- Job: the low lengthwise member outside the wheels of a chain-driven field cart. It ties two legs together and holds the outer ends of two wheel axles.
- Legs: 25 mm square aluminium tubes, with 895 mm between their facing sides.
- Axle plates: 6 mm thick and 56 mm wide, centred 37.5 mm from each leg. They lie flat on the side that faces the wheel and lap 25 mm up it.
- Worst load: 920 N upward through one axle plate, from the wheel's load and the chain's peak pull together.
- The legs close off its ends. The frame is dipped in liquid baths after it is joined, and works in wet soil.
- Quantity: 120 a year.

The axle plate pushes up close to a leg, so bending is mild: 920 x 37.5 = 34,500 N mm, or 16 MPa in a tube 25 mm wide and 35 high with 2 mm walls. The plate also sits 15.5 mm off the tube's centre and twists it. A closed section takes that easily, at 14,300 / (2 x 759 x 2) = 5 MPa. An open channel would not.

The 35 mm height gives the plate its 25 mm lap, with room above for a weld. The 25 mm width matches the legs, so the sides are flush.

The rail is 6063-T6, sawn square to 895 mm. Each end has a 6 mm hole in the underside, 15 mm in, since the welds to the legs seal the tube and bath liquid would stay inside.

CAD program (CadQuery, mm):

```python
"""Outer lower rail."""

import cadquery as cq

DECK_L = 1260
TUBE_WALL, TUBE_R = 2, 1
VENT_D, VENT_IN = 6, 15  # under both ends of each closed tube, for weld gas, anodising bath and rain
FRAME_D = 25  # depth of headers, legs and lower rails
OUTER_LEG_Y = 170
LOWER_RAIL_H = 35
OUTER_LOWER_L = DECK_L - 2 * OUTER_LEG_Y - FRAME_D
SIDES = (-1, 1)

w, h, length = FRAME_D, LOWER_RAIL_H, OUTER_LOWER_L

tube = (
    cq.Workplane("XY")
    .box(w, h, length)
    .edges("|Z")
    .fillet(TUBE_R)
    .cut(cq.Workplane("XY").box(w - 2 * TUBE_WALL, h - 2 * TUBE_WALL, length))
)

vents = (
    cq.Workplane("XZ", origin=(0, h / 2, 0))
    .pushPoints([(0, way * (length / 2 - VENT_IN)) for way in SIDES])
    .circle(VENT_D / 2)
    .extrude(TUBE_WALL)
)

result = tube.cut(vents)
```
